The crew turns a submersible's main key switch from outside. The switch must sit below the skin, where nothing can catch it. This part holds it there and is part of the pressure hull.

- Skin: aluminium, 8 mm thick, curved to a radius of about 270 mm. An opening up to 80 mm wide may be cut to suit.
- Switch: M16 x 1.5 stem, 40 mm long, with an 8 mm nut behind. Its handle is 24 mm wide and stands 19 mm above the seat.
- An O-ring, 17 x 2.5 mm, seals under the switch's head.
- Fingers must reach both sides of the handle.
- Pressure: 1 MPa from outside; dry air inside.
- 25 needed a year.

This is a cup turned from 6061 bar, which can be welded into the aluminium skin.

The bore is 54 mm, leaving 15 mm for fingers on each side of the handle. The floor lies 22 mm below the skin, so the handle ends 3 mm under it. The rim is set 1 mm down, because the skin itself falls away by 1.9 mm across the cup's 64 mm.

The floor is 8 mm thick, with a 16.3 mm hole for the stem. A recess 22.5 mm wide and 2 mm deep squeezes the O-ring by a fifth. Taking only the 6 mm left under that recess, 1 MPa gives 1.24 x (27 / 6)² = 25 MPa, or about 50 at the hole's edge.

The inner rim has a 0.5 mm chamfer for the hands.

CAD program (FreeCAD, mm):

```python
"""Switch well."""

import FreeCAD as App
import Part
from FreeCAD import Vector

EDGE_BREAK = 0.5

PORT_BORE = 16.3
SWITCH_D = 64
SWITCH_BORE = 54
SWITCH_DEEP = 22
SWITCH_FLOOR = 8
SWITCH_BACK = -SWITCH_DEEP - SWITCH_FLOOR
outside = [(SWITCH_D - 2, SWITCH_BACK), (SWITCH_D, SWITCH_BACK + 1), (SWITCH_D, -2), (SWITCH_D - 2, -1)]
inside = [(PORT_BORE, SWITCH_BACK), (PORT_BORE, -SWITCH_DEEP - 2), (22.5, -SWITCH_DEEP - 2), (22.5, -SWITCH_DEEP), (SWITCH_BORE, -SWITCH_DEEP),
          (SWITCH_BORE, -1 - EDGE_BREAK), (SWITCH_BORE + 2 * EDGE_BREAK, -1)]


def half_section(points):
    """The face through (diameter, z) points, to be revolved about Z."""
    corners = [Vector(d / 2, 0, z) for d, z in points]
    return Part.Face(Part.makePolygon(corners + corners[:1]))


section = half_section(outside + inside[::-1])

result = section.revolve(Vector(0, 0, 0), Vector(0, 0, 1), 360)
Part.show(result)
```
